The rear ball bearing of a motor has a speed sensor on its outboard side, and the circlip that holds the bearing on the shaft has to sit beyond that sensor. Something must bridge the distance.

- Shaft: 30.02 mm thick. The circlip's groove begins 6.5 mm from the bearing's inner ring.
- The sensor's magnetised pulse ring turns with the inner ring. It is 38 mm in bore and stands 6.2 mm out, and nothing may press on it.
- The circlip is 36 mm across, but its lugs reach 20 mm from the shaft's axis, which is over the pulse ring.
- Axial load: only the rotor's 7 kg in road shocks. Speed 2,350 rpm, dry.
- It should slide on by hand, once the bearing is in place.
- One to a motor, 400 a year.

The force has to pass inside the pulse ring, so this is a plain ring that reaches through it. It is 6.5 mm long and ends 0.3 mm beyond the pulse ring, so the circlip can't touch the magnet.

The outside is 36 mm, as large as the circlip, and leaves 1 mm all round to the pulse ring. The bore is 30.1 mm and slides over the shaft with 0.08 mm of play. Ring and shaft turn together, so a closer fit would gain nothing.

With so little load any steel serves. Free-cutting bar is turned and parted off in one setting, and blackened against rust. The outer edges have 0.5 mm chamfers.

CAD program (CadQuery, mm):

```python
"""Distance ring. Reaches through the sensor bearing's pulse ring, so that the circlip bears on the bearing's inner ring alone."""

import cadquery as cq

SPIGOT_PLAY = 0.1
LEAD = 0.5  # lead-in chamfer
BALL_IN_R = 15
SENSOR_W = 6.2
DISTANCE_L = SENSOR_W + 0.3
SHAFT_R = 18

result = (
    cq.Workplane("XY")
    .circle(SHAFT_R)
    .extrude(DISTANCE_L)
    .faces("<Z or >Z")
    .edges()
    .chamfer(LEAD)
    .cut(cq.Workplane("XY").circle(BALL_IN_R + SPIGOT_PLAY / 2).extrude(DISTANCE_L))
)
```
